- Takes the drive from a servo motor to a parallel shaft 137.5 mm away, at equal speed.
- Belt: 5 mm round-tooth profile, 14 mm wide, 475 mm long, its middle 29.5 mm from the motor's flange face (the datum).
- Motor shaft: 19.01 mm across and 40 mm long, with a 6 mm key from 8 to 36 mm that stands 2.5 mm above the shaft.
- The driven pulley guides the belt only on the side away from the motor.
- Motor and pulley go in together through a 98 mm hole. The pulley's front end then enters the belt, which already hangs inside.
- Torque: 6 N m lasting, 12 N m peak, both ways, about 3,000 rpm.
- It must not creep along the shaft.
- 1,200 a year.

Equal speed and a 475 mm belt on 137.5 mm centres leave 200 mm round the pulley: 40 teeth.

I turn it from 7075-T6, which is light on a shaft that reverses all day, then cut the grooves, broach the keyway and tap it. At 12 N m the key presses its flank with about 23 N/mm², which this alloy bears easily.

The toothed face is 15 mm wide for the 14 mm belt. The only flange is on the motor side: the other pulley guides the belt's far edge, and the open front lets this one slip into the hanging belt. The flange is 67.5 mm across, so it clears the 98 mm hole.

Behind it a hub 36 mm across takes an M4 set screw, a quarter turn from the key. The bore is 18.98 mm, a shrink fit with 0.03 mm of grip. Heating the pulley by 100 K opens it by 0.04 mm, so it slides on.

The model, in build123d:

```python
"""A5 motor pulley. z = 0 is its open front end, 37 mm from the motor's flange face; the motor lies toward -z."""

import math
from collections import namedtuple
from build123d import *

X, Y, Z = Vector(1, 0, 0), Vector(0, 1, 0), Vector(0, 0, 1)
ORIGIN = Vector(0, 0, 0)
LEAD_IN = 0.8
PRESS = 0.02
PITCH = {3: 0.5, 4: 0.7, 5: 0.8, 6: 1, 8: 1.25, 10: 1.5, 12: 1.75, 16: 2}
CLEAR = {3: 3.4, 4: 4.5, 5: 5.5, 6: 6.6, 8: 9, 10: 11, 12: 13.5, 16: 17.5}
HEAD = {3: (5.5, 2.5), 4: (7, 3), 5: (8.5, 4), 6: (10, 5), 8: (13, 6), 10: (16, 8), 12: (18, 10), 16: (24, 14)}  # ISO 4762: across, key
KEY = {**{d: (4, 1.8) for d in (12, 16, 20, 25, 35)}, 19: (6, 2.8), 28: (8, 3.3)}  # shaft: width, depth in the hub
NOTCH = 2
Motor = namedtuple("Motor", "side length spigot pcd m shaft reach")
WRIST_MOTOR = Motor(110, 175, 95, 115, 8, 19, 40)
CENTRE_THREAD = (6, 16)
ARM_BACK = -225
BELT_PITCH = 5
BELT_LAND = 0.57
GROOVE_W = 3.2
GROOVE_D = 2.2
REAR_TEETH = 40
WRIST_TEETH = 34
PULLEY_FACE = 15
PULLEY_RIM = 2
REAR_BELT_X = {"A4": -174.5, "A5": -195.5}
SHAFTS = {"A4": (35, 28, -135, 435), "A5": (25, 18, -164, 457), "A6": (16, 0, -183, 472)}  # outside, bore, from, to; the inner one whirls at 4600 rpm and runs at 2950
CHIP_ROOM = 4
BEVEL_TEETH = 20
HALF_TOOTH = 180 / BEVEL_TEETH
BEARINGS = {"6001": (12, 28, 8), "6004": (20, 42, 12), "6801": (12, 21, 5), "6903": (17, 30, 7), "6904": (20, 37, 9), "6905": (25, 42, 9), "6907": (35, 55, 10), "6006": (30, 55, 13), "6815": (75, 95, 10)}
SHAFT_BEARINGS = {"A4": "6907", "A5": "6905"}  # each drive tube's bearing is shut in between its pulley and a circlip
Circlip = namedtuple("Circlip", "groove width thick lug back hole gap")
CIRCLIPS = {35: Circlip(33, 1.6, 1.5, 5.6, 3.9, 2.5, 5), 25: Circlip(23.9, 1.3, 1.2, 4.4, 3, 2, 4.2), 42: Circlip(44.5, 1.85, 1.75, 5.9, 4.1, 2.5, 7.1)}  # DIN 471 on a shaft, DIN 472 in a bore


def facing(at, up, x_dir=None):
    """The plane through a point that looks along up."""
    return Plane(origin=at, z_dir=up, x_dir=x_dir or (X if abs(up.X) < 1e-6 else Z.cross(up) * math.copysign(1, up.X)))


def heading(angle):
    return Vector(math.cos(math.radians(angle)), math.sin(math.radians(angle)), 0)


def outline(points, plane=Plane.XY):
    """A polygon; a third number rounds that corner."""
    with BuildSketch() as sketch:
        with BuildLine():
            Polyline(*[p[:2] for p in points], close=True)
        make_face()
        for p in (p for p in points if len(p) > 2):
            fillet(sketch.vertices().sort_by_distance((*p[:2], 0))[0], p[2])
    return plane * sketch.face()


def turned(profile, at=ORIGIN, up=Z, mode=Mode.ADD):
    """Revolves a profile of (radius, height) about up."""
    plane = facing(at, up)
    revolve(outline(profile, Plane(origin=at, x_dir=plane.x_dir, z_dir=-plane.y_dir)), Axis(at, up), mode=mode)


def sleeve(bore, od, low, high, edge=0.0):
    """Profile of a plain ring or pin, with broken edges."""
    a, b = bore / 2, od / 2
    outer = [(b - edge, low), (b, low + edge), (b, high - edge), (b - edge, high)] if edge else [(b, low), (b, high)]
    return outer + ([(a + edge, high), (a, high - edge), (a, low + edge), (a + edge, low)] if edge and bore else [(a, high), (a, low)])


def rods(points, up, d, length, mode=Mode.SUBTRACT):
    """Cylinders from the points down against up."""
    add([Solid.make_cylinder(d / 2, length, facing(p - up * length, up)) for p in points], mode=mode)


Seat = namedtuple("Seat", "name at up d height cored fit true", defaults=(0, False, False))  # a round face or bore: its floor lies at `at`; a fit has a lead-in; a true floor sets an axis, and is flat to 0.02
Mouth = namedtuple("Mouth", "name at up d height", defaults=(0,))  # a lead-in at the other end of a bore
Groove = namedtuple("Groove", "name d floor low high")  # turned about z, from a shaft or bore of d to the diameter of its floor
Holes = namedtuple("Holes", "name kind points up d depth pitch", defaults=(0,))  # drill, ream or tap from the points down; a spot face clears depth above them
Flat = namedtuple("Flat", "name at up points height corner", defaults=(0,))  # a polygon in the plane that faces up, cleared height above it
Rim = namedtuple("Rim", "name at up d height width")  # an outside diameter that stands on `at`, cleared width round it
Notch = namedtuple("Notch", "name at up along length")  # a V groove of 90 degrees


def machine(features):
    for f in features:
        if isinstance(f, Seat):
            r, h = f.d / 2, f.height
            mouth = [(r, h - LEAD_IN), (r + LEAD_IN, h)] if f.fit else [(r, h)]
            turned([(0, 0), (r, 0), *mouth, (0, h)], f.at, f.up, Mode.SUBTRACT)
        elif isinstance(f, Mouth):
            turned([(0, -LEAD_IN), (f.d / 2, -LEAD_IN), (f.d / 2 + LEAD_IN, 0), (0, 0)], f.at, f.up, Mode.SUBTRACT)
        elif isinstance(f, Groove):
            turned(sleeve(*sorted((f.floor, f.d + math.copysign(1, f.d - f.floor))), f.low, f.high), mode=Mode.SUBTRACT)
        elif isinstance(f, Rim):
            turned(sleeve(f.d, f.d + 2 * f.width, 0, f.height), f.at, f.up, Mode.SUBTRACT)
        elif isinstance(f, Flat):
            extrude(outline([(*p, f.corner) if f.corner else p for p in f.points], facing(f.at, f.up)), f.height, f.up, mode=Mode.SUBTRACT)
        elif isinstance(f, Notch):
            with BuildSketch(mode=Mode.PRIVATE) as mouth:
                SlotOverall(f.length + 2 * NOTCH + 1, 2 * NOTCH + 1)
            extrude(facing(f.at + f.up / 2, f.up, f.along) * mouth.face(), NOTCH + 0.48, -f.up, taper=45, mode=Mode.SUBTRACT)
        elif f.kind == "spot":
            rods(f.points, -f.up, f.d, f.depth)
        else:
            rods(f.points, f.up, f.d, f.depth)
            if f.kind == "tap":
                pitch = f.pitch or PITCH[f.d]
                rods(f.points, f.up, f.d - pitch, f.depth + 2 * pitch)
            for p in f.points if f.kind == "ream" and f.d > 20 else ():  # the point of a large drill
                turned([(0, 0), (f.d / 2 - 0.05, 0), (f.d / 2 - 0.05, 0.6), (0, 0.6 + 0.3 * f.d)], p - f.up * f.depth, -f.up, Mode.SUBTRACT)


def pitch_radius(teeth):
    return teeth * BELT_PITCH / (2 * math.pi)


Keyway = namedtuple("Keyway", "bore low high")


def key_block(keyway, mode=Mode.SUBTRACT, less=0.0):
    """A hub's keyway along +x, or the key that fills it."""
    width, depth = KEY[keyway.bore]
    side, top = (width - less / 5) / 2, keyway.bore / 2 + depth - less
    extrude(outline([(0, -side), (top, -side), (top, side), (0, side)], Plane.XY.offset(keyway.low)), keyway.high - keyway.low, Z, mode=mode)


PULLEY_L = PULLEY_FACE + PULLEY_RIM


def circlip_groove(d, face):
    """Beside a bearing's face, on a shaft or in a bore of d."""
    return Groove("circlip groove", d, CIRCLIPS[d].groove, face, face + CIRCLIPS[d].width)


def set_screw_hole(hub, bore, z, way=Y):
    return Holes("set screw thread", "tap", [way * hub + Z * z], way, 4, hub - bore / 2 + 2)


Pulley = namedtuple("Pulley", "teeth profile keyway jig grooves", defaults=((),))


def flanged_pulley(teeth, bore, length, hub=(), recess=(), screw_z=-PULLEY_L / 2):
    """The teeth's open end lies on z = 0; flange and hub are below. The two pulleys of a belt have their flanges on opposite sides."""
    tip = round(pitch_radius(teeth) - BELT_LAND, 2)
    top = recess[0][1] if recess else 0
    outside = [(tip, 0), (tip, -PULLEY_FACE), (tip + 2.5, -PULLEY_FACE), (tip + 2.5, -PULLEY_L), *hub]
    r = (bore - PRESS) / 2  # shrunk on
    inside = [(r + 0.5, -length), (r, 0.5 - length), (r, top - 0.5), (r + 0.5, top), *recess]
    through_teeth = [Holes("way for the set screw", "drill", [Vector(0, tip, screw_z)], Y, 4.2, tip - 13), set_screw_hole(13, bore, screw_z)]
    return Pulley(teeth, outside + inside, Keyway(bore, -length, top), [set_screw_hole(hub[0][0], bore, screw_z)] if hub else through_teeth)


PULLEY_WEB, A4_OVERHANG = 8, REAR_BELT_X["A4"] + PULLEY_FACE / 2 - ARM_BACK - WRIST_MOTOR.reach


def cupped_pulley(teeth, bore, seat):
    """Its belt runs beyond the shaft's end: it is shrunk on the whole shaft, and a screw draws its web against that end."""
    length, head = A4_OVERHANG + seat, (HEAD[CENTRE_THREAD[0]][0] + 1) / 2
    plain, r, hole = flanged_pulley(teeth, bore, length, [(18, -PULLEY_L), (18, -length)]), (bore - PRESS) / 2, CLEAR[CENTRE_THREAD[0]] / 2
    web = [(r, -A4_OVERHANG), (hole, -A4_OVERHANG), (hole, PULLEY_WEB - A4_OVERHANG), (head, PULLEY_WEB - A4_OVERHANG), (head, 0)]
    room = Groove("room for the broach's chips", bore, bore + 2 * KEY[bore][1] + 0.6, -A4_OVERHANG - CHIP_ROOM, -A4_OVERHANG)
    return Pulley(teeth, plain.profile[:-2] + web, Keyway(bore, -length, room.low), [], [room])


NEST_HUB, NEST_FLOOR, NEST_MOUTH, A5_SET_SCREW_Z = 27, -45, -30, -46  # the middle shaft's bearing sits in the hub of the outer shaft's pulley


def nesting_pulley(teeth, bore, bearing):
    """A circlip shuts the bearing in; the A5 pulley goes on after it, and its set screw is reached through this hub."""
    (_, od, width), way, z = BEARINGS[bearing], heading(90 - HALF_TOOTH), A5_SET_SCREW_Z + REAR_BELT_X["A4"] - REAR_BELT_X["A5"]
    hub, seat = [(NEST_HUB, -PULLEY_L), (NEST_HUB, -63), (20.5, -63), (20.5, -68)], (od - PRESS) / 2
    plain = flanged_pulley(teeth, bore, 68, hub, [(seat, NEST_FLOOR), (seat, NEST_MOUTH), (22.5, NEST_MOUTH + 1), (22.5, 0)], -56)
    access = Holes("way for the A5 pulley's set screw", "drill", [way * NEST_HUB + Z * z], way, 4.2, NEST_HUB - od / 2)
    return plain._replace(jig=[*plain.jig, access], grooves=[circlip_groove(od, NEST_FLOOR + width)])


PULLEYS = {
    "wrist": flanged_pulley(WRIST_TEETH, 12, PULLEY_L),
    "A4 motor": cupped_pulley(REAR_TEETH, WRIST_MOTOR.shaft, WRIST_MOTOR.reach - 4),
    "A5 motor": flanged_pulley(REAR_TEETH, WRIST_MOTOR.shaft, 23, [(18, -PULLEY_L), (18, -23)], screw_z=-20),
    "A4 shaft": nesting_pulley(REAR_TEETH, SHAFTS["A4"][0], SHAFT_BEARINGS["A5"]),
    "A5 shaft": flanged_pulley(REAR_TEETH, SHAFTS["A5"][0], 57, [(20, -PULLEY_L), (20, -54), (15.2, -54), (15.2, -57)], [(18, -38), (18, 0)], A5_SET_SCREW_Z),
}
pulley = PULLEYS["A5 motor"]

tip = pulley.profile[0][0]
with BuildPart() as part:
    turned(pulley.profile)
    with BuildSketch():
        with PolarLocations(tip - GROOVE_D + 4, pulley.teeth):
            SlotOverall(8, GROOVE_W)
    extrude(amount=-PULLEY_FACE, mode=Mode.SUBTRACT)
    key_block(pulley.keyway)
    machine([*pulley.grooves, *pulley.jig])

result = part.part
```
